Keeps soldered joints from touching the metal floor of a motor's end cap. Datum: that floor, and the motor's axis.

- Flat part of the floor: from radius 17.7 mm out to an octagon of apothem 24.5 mm with rounded corners.
- On the -x side a pocket 14.5 mm wide, its corners rounded to 1.06 mm, breaks the floor, from x = -23.4 mm outward.
- Above it: cable cores from 0.35 mm over the floor, plastic posts from 1.0 mm, and bare soldered pins from 2.0 mm.
- 24 V; about 100 °C; no moving neighbours.
- It must stay in place while the motor is closed over it.
- One per motor, 50,000 a year.

The lowest cable core leaves 0.35 mm, so the barrier has to be a film. PET of 0.2 mm fits below it with 0.15 to spare, and it withstands far more than 24 V at this temperature. A self-adhesive back holds it during assembly, and a steel-rule die cuts it.

Its outline stays 0.2 mm inside the flat floor: a bore of 35.8 mm and an octagon of apothem 24.3. If it climbed the rounded edges it would lift and touch the cores. The octagon's corners are rounded to 3 mm.

On the -x side a notch 14.5 mm wide runs in to x = -22.5. It ends 0.9 mm before the pocket, so no loose edge hangs over it there. At the sides, notch and pocket are equally wide, but their rounded corners keep them apart. The film's corner, of 0.5 mm, has its centre 0.7 mm nearer the axis along x and 1.55 mm further out along y than the pocket's, of 1.06 mm, which leaves √(0.7² + 1.55²) - 1.06 - 0.5 = 0.14 mm. A film laid 0.2 mm off centre toward one side hangs over by 0.04 mm at one corner, too little to lift it.

CAD program (CadQuery, mm):

```python
"""Insulating film."""

import math
import cadquery as cq

ROOM_CORNER_R = 3
POLES = 8
BOARD_NOTCH_AT, BOARD_NOTCH_W = 22.5, 14.5
FILM_T, FILM_APOTHEM, FILM_BORE_D = 0.2, 24.3, 35.8
POLE_PITCH = 360 / POLES
HALF_POLE = math.radians(POLE_PITCH / 2)


def notch_corners(x):
    """Selects the notch's two upright edges at x."""
    y = BOARD_NOTCH_W / 2 + 0.1
    return cq.selectors.BoxSelector((x - 0.1, -y, -1), (x + 0.1, y, FILM_T + 1))


film = (
    cq.Workplane("XY")
    .polygon(POLES, 2 * FILM_APOTHEM / math.cos(HALF_POLE))
    .extrude(FILM_T)
    .rotate((0, 0, 0), (0, 0, 1), POLE_PITCH / 2)
    .edges("|Z")
    .fillet(ROOM_CORNER_R)
)

# The film's octagon, with its notch on the -x side for the pocket in the floor.
notch = (
    cq.Workplane("XY")
    .center(-FILM_APOTHEM, 0)
    .rect(2 * (FILM_APOTHEM - BOARD_NOTCH_AT), BOARD_NOTCH_W)
    .extrude(FILM_T)
)
film = film.cut(notch)
film = film.edges("|Z").edges(notch_corners(-FILM_APOTHEM)).fillet(0.5)
film = film.edges("|Z").edges(notch_corners(-BOARD_NOTCH_AT)).fillet(1)

bore = cq.Workplane("XY").circle(FILM_BORE_D / 2).extrude(FILM_T)
result = film.cut(bore)
```
